In a paint spray gun, the air cap is clamped in front of the head by a threaded ring. Air at up to 2 bar inside the joint must not escape past the ring. Sizes are in mm, from the cap's rear face.

- Cap's rear face: flat ring, 31.5 inside, 35.6 outside
- Head's front face: 1.4 behind it when clamped, 33 inside, 35.6 outside
- Nozzle holder, inside the joint: rim 28.5 across, with a groove 27.7 at its floor, from 0.3 ahead to 1.7 behind
- The seal stays on the holder when the cap is off
- Air flows forward through notches inside 27.7, which stay open
- The clamping ring round it is threaded M37 x 1
- The cap is often loosened and turned by hand
- Wiped with paint thinner
- 8,000 a year

The joint closes to a fixed 1.4 mm gap and is tightened by hand, so the seal must be soft. I use closed-cell polyethylene foam, which bears thinner, die-cut from 2 mm sheet as a flat ring.

Clamping squeezes it by (2 − 1.4) / 2 = 30%. The 27 mm bore is stretched over the 27.7 mm groove floor, so the ring grips the holder when the cap comes off and leaves the notches inside it open. The outside is cut at 35.5 mm and grows to about 36 mm on the holder. It then covers the cap's face and the head's out to their edges, and may lightly touch the ring's thread.

Foam presses only lightly on its faces, so tightness at 2 bar has to be tested.

The model, in CadQuery:

```python
"""Cap seal, as cut. X runs backward from its front face, which in the holder's groove lies 0.3 mm ahead of the brief's datum, the cap's rear face, before clamping."""

import cadquery as cq

SEAL_D = 35.5
SEAL_BORE = 27
SEAL_T = 2

result = cq.Workplane("YZ").circle(SEAL_D / 2).circle(SEAL_BORE / 2).extrude(SEAL_T)
```
